This shaft carries the wheel of a small hub motor and shows its angle to a sensor. Along the axle, with z outward from the robot's middle plane, two bearings of 6 mm bore lie between z = 9.6 and 20.5, and a shim and wave washer take the space from 9.0 to 9.6, backed by a standard 6 x 0.7 circlip. The aluminium rotor hub has a 6 mm bore from z = 20.5 to 24.5. Outside it the wheel's rim has an 8.1 mm hole that the shaft must centre, and the wheel cover closes the space at z = 27.4. A sensor magnet, 4 mm across and 2 thick, has to face inward at z = 6.2. The wheel load is 50 N at z = 18.8, in dry rooms; the yearly need is 600.

Strength is no issue: at the hub's face the load gives 50 N x 1.7 mm / 21 mm³ = 4 MPa. The fits and the magnet decide.

Stainless 303 turns well, and an austenitic steel hardly draws the magnet's field away from the sensor. The shaft is turned in one chucking and parted off the bar, so its diameters run true to each other.

The journal is 5.99 mm and slides through both inner rings, so the wave washer can preload them and no press force crosses the balls. The seat beyond it is 6.03 mm, for a press fit in the hub. A 7.8 mm head stops against the hub and centres the rim.

At the inner end, a groove of 5.7 x 0.8 mm takes the circlip. A pocket 4.1 mm wide and 1.5 deep holds the magnet, which stands 0.5 mm out toward the sensor.

CAD program (FreeCAD, mm):

```python
"""Motor shaft."""

import FreeCAD as App
import Part
from FreeCAD import Vector

EDGE = 0.3  # broken edges and lead-ins
BODY_HALF = 9
TUBE_TOP = 20.5
JOURNAL = 5.99
HUB_TOP = 24.5
SHAFT_END, SHAFT_HEAD_D, SHAFT_TOP, SHAFT_SEAT_D = 6.7, 7.8, 27.1, 6.03
GROOVE_D, GROOVE_W = 5.7, 0.8  # circlip DIN 471 6 x 0.7
CLIP_T = 0.7
CLIP_Z = BODY_HALF - CLIP_T  # the groove's flank that the wave washer presses the circlip against
MAGNET_POCKET_D = 4.1
MAGNET_POCKET = 1.5


def turned(points):
    """Revolves a section of (radius, z) points about Z."""
    outline = Part.makePolygon([Vector(x, 0, z) for x, z in points + points[:1]])
    return Part.Face(outline).revolve(Vector(0, 0, 0), Vector(0, 0, 1), 360)


r, head_r, seat_r = JOURNAL / 2, SHAFT_HEAD_D / 2, SHAFT_SEAT_D / 2
shaft = turned([(0, SHAFT_END), (r - EDGE, SHAFT_END), (r, SHAFT_END + EDGE), (r, CLIP_Z), (GROOVE_D / 2, CLIP_Z), (GROOVE_D / 2, CLIP_Z + GROOVE_W), (r, CLIP_Z + GROOVE_W),
                (r, TUBE_TOP), (seat_r, TUBE_TOP + EDGE), (seat_r, HUB_TOP), (head_r, HUB_TOP), (head_r, SHAFT_TOP), (0, SHAFT_TOP)])
shaft = shaft.cut(Part.makeCylinder(MAGNET_POCKET_D / 2, MAGNET_POCKET, Vector(0, 0, SHAFT_END)))

result = shaft
Part.show(result)
```
